- Job: the upright pivot on which the turntable of a small wooden toy arm swings through 90°.
- Datum: the top of the 9 mm MDF base. The base has a blind hole, 4.6 mm in diameter and 7 mm deep, with a flat floor.
- A PTFE washer, 60 mm across and 0.5 mm thick with a 5 mm hole, lies on the base and carries the turntable.
- The turntable's two discs have 4.9 mm holes and lie at 0.5 to 3.5 mm and 12.5 to 15.5 mm above the datum.
- Two retaining discs with 4.6 mm holes go on above them, after 0.2 mm of play. The upper one is glued to this part.
- All four discs come from sheet of 3.0 to 3.2 mm; the 9 mm space between the turntable's discs doesn't change.
- Loads: up to 35 N sideways, at worst all on the upper turntable disc, and about 17 N upward, at worst on the retaining discs' rim, 7 mm from the axis.
- Indoors, assembled by children with wood glue. 20,000 a year.

The holes call for a 4.5 mm pin: it glues into 4.6 mm and turns freely in 4.9 mm. Beech dowel comes in that size and takes wood glue, so the part is only sawn to length and tumbled, which eases both ends by 0.3 mm to enter the holes.

Bending is worst at the base's surface. With 35 N at the middle of the upper disc, 14 mm up, the moment is 490 N·mm, and the upward push on the retaining discs' rim adds 17 × 7 = 119 N·mm. On a 4.5 mm round that is 68 N/mm², about two thirds of the 100 or so that sound, straight-grained beech bears.

The length comes from the stack. From the hole's floor to the top of the last disc is 7 + 21.7 = 28.7 mm on 3.0 mm sheet. Four discs of 3.2 mm add 0.8 mm, so I cut it to 29.5 mm. It ends flush on the thickest sheet and 0.8 mm proud on the thinnest, and the top disc always has nearly its full thickness to glue.

The part in FreeCAD (millimetres):

```python
"""Post. Its lower end, on the hole's floor, is at z = 0, 7 mm below the datum; the heights named below count from the base's underside."""

import FreeCAD as App
import Part
from FreeCAD import Vector

PLY = 3  # routed, as the shop has no die for plywood
GLUE_LINE = 0.1
SLOT = PLY + 2 * GLUE_LINE  # takes sheet of 3.0 to 3.2
DOWEL_D = 4.5
DOWEL_EDGE = 0.3
SET_PLAY = 0.2  # the retaining discs are pushed home against a slip of card this thick, which is then drawn out
BASE_T = 9
POST_DEPTH = 7
DISC_GAP = 9
WASHER_T = 0.5
LOWER_DISC_Z = BASE_T + WASHER_T
LOWER_DISC_TOP = LOWER_DISC_Z + PLY
UPPER_DISC_Z = LOWER_DISC_TOP + DISC_GAP
UPPER_DISC_TOP = UPPER_DISC_Z + PLY
RETAINER_Z = UPPER_DISC_TOP + SET_PLAY
POST_Z = BASE_T - POST_DEPTH
POST_SPARE = 4 * (SLOT - PLY)  # the post reaches through its four discs on the thickest sheet too
POST_L = RETAINER_Z + 2 * PLY + POST_SPARE - POST_Z  # the lower retaining disc lies dry on the slip of card, which sets the play while the upper is glued on
length = POST_L

pin = Part.makeCylinder(DOWEL_D / 2, length)
pin = pin.makeChamfer(DOWEL_EDGE, [e for e in pin.Edges if isinstance(e.Curve, Part.Circle)])

result = pin
Part.show(result)
```
